In a pneumatic gripper, this rod joins the piston to the crosshead that swings the jaws. Measure from the floor of the piston's pilot, upward.
- Piston: a pilot 12 mm across and 1.5 deep, then an M8 thread with room for a 14 mm stud.
- Bush: plastic, 12 mm bore.
- Seal: a U-cup for a 12 mm rod, whose lip is 11.5 mm across when free. It runs on the rod between 8.5 and 19.5 mm, and the rod's upper end is pushed through it at assembly.
- Crosshead: a slot 9.2 mm wide keys it against turning. The slot's floor rests on the rod's end at 24.2 mm, and an M6 screw reaches 9.5 mm into the rod.
- Load: 1,140 N of pull and 870 N of push, up to three times a second; at rest, up to 1,540 N of pull and 1,080 N of push.
- The air is dry and unoiled; grease is put in once. 1,500 a year.

The seal decides most of this shape. Its track has to be smooth up to 19.5 mm, so the full diameter, 11.97 mm, is ground and polished and runs to 19.7. A cone then leads down to an 11 mm tang, which passes inside the free lip without cutting it.

Two flats, 9 mm apart and 3 high, key the crosshead. Before that they take the spanner that screws the rod home. The end is tapped M6, 12 mm deep.

Below, the M8 stud has a relief of 6.2 mm under the shoulder, so the thread runs out cleanly and the shoulder seats flat in the pilot. That is the thinnest section, and 1,540 N gives 51 MPa there before tightening. Tightening adds more: screwing the rod home with 7 N m, at a friction of 0.15, clamps it with about 4,400 N, which puts 146 MPa of tension and 78 MPa of shear from twisting into the relief. With the whole load on top, that makes √(197² + 3 × 78²) = 239 MPa. Annealed 303 yields at about 240 MPa, so the bar has to be cold-drawn, with a yield of at least 400 MPa. I choose 303 stainless because it turns easily and won't rust under the seal. It is turned and threaded from bar, with the flats milled.

CAD program (CadQuery, mm):

```python
"""Piston rod."""

import math
import cadquery as cq

LEAD = 0.3  # chamfer of the rod's edges and of the tapped hole's mouth
FLOOR_Z = 23
COVER_Z = 59.5
PIVOT_X = 21
ROLLER_X, ROLLER_DROP = 5, 10.5  # from the middle, and under the pivots with the jaws parallel
BUSH_FLANGE_T = 1
OPEN_ANGLE, OVER_ANGLE = 20, 2  # each jaw opens so far, and closes a little past parallel
REACH = PIVOT_X - ROLLER_X
FORK_ANGLE = math.degrees(math.atan2(ROLLER_DROP, REACH))  # a roller on the crosshead drives each jaw through a slot in the jaw, which points at the jaw's pivot
LIFT = ROLLER_DROP - REACH * math.tan(math.radians(FORK_ANGLE - OPEN_ANGLE))
SINK = REACH * math.tan(math.radians(FORK_ANGLE + OVER_ANGLE)) - ROLLER_DROP
ROD_D = 12
ROD_PLAY = 0.03
SPIGOT_H = 7.5
SPIGOT_Z = COVER_Z - SPIGOT_H
PILOT_DEEP = 1.5
PISTON_Z = FLOOR_Z + SINK
PISTON_H = SPIGOT_Z - BUSH_FLANGE_T - PISTON_Z - LIFT  # its boss meets the flange of the rod's bush with the jaws open
HEAD_Z = 64.5
KEY_DEEP = 2.5
SCREW_D = 6
SCREW_CORE = 5
STUD_D = 8
STUD_L = 14
RELIEF_D = 6.2
RELIEF_L = 2
TANG_D, TANG_FLATS, TANG_H, TANG_LEAD = 11, 9, 3, 1.5  # for a spanner, then for the crosshead; it passes inside the seal's lip, and a cone follows
ROD_TAPPED, ROD_DRILLED = 12, 14
ROD_Z = PISTON_Z + PISTON_H - PILOT_DEEP
ROD_L = HEAD_Z + KEY_DEEP - ROD_Z
DRILL_POINT = 140


def point_length(d):
    return d / 2 / math.tan(math.radians(DRILL_POINT / 2))


def turned(*points):
    """A round piece, from the (radius, height) corners of half its section."""
    return cq.Workplane("XZ").polyline(points).close().revolve(360, (0, 0, 0), (0, 1, 0))


r, stud, relief, tang = (ROD_D - ROD_PLAY) / 2, STUD_D / 2, RELIEF_D / 2, TANG_D / 2
screw, core = SCREW_D / 2, SCREW_CORE / 2

rod = turned((0, -STUD_L), (relief, -STUD_L), (stud, stud - relief - STUD_L), (stud, -RELIEF_L), (relief, -RELIEF_L), (relief, 0),
             (r - LEAD, 0), (r, LEAD), (r, ROD_L - TANG_H - TANG_LEAD), (tang, ROD_L - TANG_H),
             (tang, ROD_L - LEAD), (tang - LEAD, ROD_L), (0, ROD_L))

# What is taken off the front and the back of the tang, to leave two flats.
flats = (
    cq.Workplane("XY", origin=(0, 0, ROD_L))
    .pushPoints([(0, TANG_FLATS), (0, -TANG_FLATS)])
    .rect(2 * TANG_FLATS, TANG_FLATS)
    .extrude(-TANG_H)
)

# The tapped hole, with a lead-in at its mouth.
hole = turned((0, 0), (screw + LEAD, 0), (screw, -LEAD), (screw, -ROD_TAPPED), (core, -ROD_TAPPED),
              (core, -ROD_DRILLED), (0, -ROD_DRILLED - point_length(SCREW_CORE))).translate((0, 0, ROD_L))

result = rod.cut(flats).cut(hole)
```
